- Closes the bearing bore of a grease-filled gear housing on a vehicle's drive wheel. Grease stays in; dust and water stay out.
- Depths count inward from the housing's outer face.
- Housing bore: 70 mm diameter to depth 7, then 68 mm.
- A circlip in the 68 mm bore has its outer face at depth 10 and its inside diameter at 59 mm. It already holds the bearing, so no shaft thrust reaches this part.
- A brake flange bolts flat on the outer face. Its edge is a circle of radius 54 mm, centred 77 mm below this bore's axis, so it covers the bore's lowest 12 mm.
- The part must come out for bearing service without damage to the bore.
- 600 a year.

Nothing pushes on this cap, so it needs no screws. It is a slip fit, 69.92 mm in the 70 mm bore, caught between the circlip inside and the overlapping brake flange outside. A 64 mm spigot reaches down to the circlip. The outer face stays 0.2 mm under the housing's face, so the flange seats on the housing and not on the cap.

An O-ring of 66 × 2 in a groove 2.5 mm wide seals the rim, which is 6.5 mm thick.

A slip-fit cap with an O-ring gives nothing to grip, so a blind M4 thread takes a puller. It sits at the centre, where it pulls straight. The cap is 9.8 mm thick there, so the hole does not break through and needs no cover.

A thread 26 mm off centre could hide behind the brake flange, but it pulls the cap askew. Between its chamfers the rim guides over only 5.2 mm, so such a cap jams once friction passes 5.2 / (2 × 26) = 0.10, which greased steel on iron can reach, and its edge may then score the bore.

The shape is round, hole and all, so it is turned from free-cutting bar, parted off and blackened.

The part in build123d (millimetres):

```python
"""Cap, about its own axis. Z runs into the housing, whose outer face is at z = -104."""

import math
from build123d import *

PITCH = {3: 0.5, 4: 0.7, 5: 0.8, 6: 1, 8: 1.25, 10: 1.5}
TAP_DRILL = {3: 2.5, 4: 3.3, 5: 4.2, 6: 5, 8: 6.8, 10: 8.5}
LEAD_IN = 0.5
SLIP = 0.04  # off the cap's radius
OUTER_BEARING = (40, 68, 9)
COLLAR_FROM = -82
OUTER_BEARING_AT = COLLAR_FROM - OUTER_BEARING[2]
SHIM = (55, 0.5)
BORE_CLIP = 2.5
BOSS_FACE = -104
CAP_D, CAP_RECESS = 70, 7


def chamfered(points):
    """An outline of (x, y) corners; (x, y, c) is a corner broken by c."""
    out = []
    for k, point in enumerate(points):
        if len(point) == 2:
            out.append(point)
            continue
        for other in (points[k - 1], points[(k + 1) % len(points)]):
            share = point[2] / math.dist(point[:2], other[:2])
            out.append((point[0] + (other[0] - point[0]) * share, point[1] + (other[1] - point[1]) * share))
    return out


def section(points):
    """Half section (radius, height) of a round piece."""
    with BuildSketch(Plane.XZ) as half:
        Polygon(*chamfered(points), align=None)
    return half.sketch


def ring(inner, outer, low, high, edge=0):
    corners = [(inner, low), (outer, low), (outer, high), (inner, high)]
    return [(r, z, edge) if edge and r else (r, z) for r, z in corners]


def cutter(points):
    with BuildPart() as tool:
        revolve(section(points), Axis.Z)
    return tool.part


def drill_depth(d, thread):
    return thread + 2 * PITCH[d]


def tapped(d, thread):
    core, depth = TAP_DRILL[d] / 2, drill_depth(d, thread)
    return cutter([(0, 0), (d / 2, 0), (d / 2, -thread), (core, -thread), (core, -depth), (0, -depth - 0.6 * core)])


BORE_CLIP_AT = OUTER_BEARING_AT - SHIM[1] - BORE_CLIP
CAP_FLOOR = BOSS_FACE + CAP_RECESS
RING_GROOVE = (2.5, 1.6)
CAP_R, CAP_FACE, CAP_SPIGOT_R = CAP_D / 2 - SLIP, BOSS_FACE + 0.2, 32  # a slip fit, caught between the circlip and the brake flange
CAP_GROOVE_AT, CAP_GROOVE_R = CAP_FACE + 3, CAP_D / 2 - RING_GROOVE[1]
CAP_PULLER, CAP_PULLER_THREAD = (0, 0), 5  # M4 to draw it out, at the centre so that the short rim doesn't jam
CAP = [(0, CAP_FACE), (CAP_R, CAP_FACE, 0.3), (CAP_R, CAP_FLOOR - 0.3, 1), (CAP_SPIGOT_R, CAP_FLOOR - 0.3), (CAP_SPIGOT_R, BORE_CLIP_AT, LEAD_IN), (0, BORE_CLIP_AT)]


def ring_groove(inner, outer, middle):
    return ring(inner, outer, middle - RING_GROOVE[0] / 2, middle + RING_GROOVE[0] / 2)


with BuildPart() as cap:
    revolve(section(CAP), Axis.Z)
    revolve(section(ring_groove(CAP_GROOVE_R, CAP_R + 1, CAP_GROOVE_AT)), Axis.Z, mode=Mode.SUBTRACT)
    add(Pos(*CAP_PULLER, CAP_FACE) * Rot(180, 0, 0) * tapped(4, CAP_PULLER_THREAD), mode=Mode.SUBTRACT)

result = cap.part
```
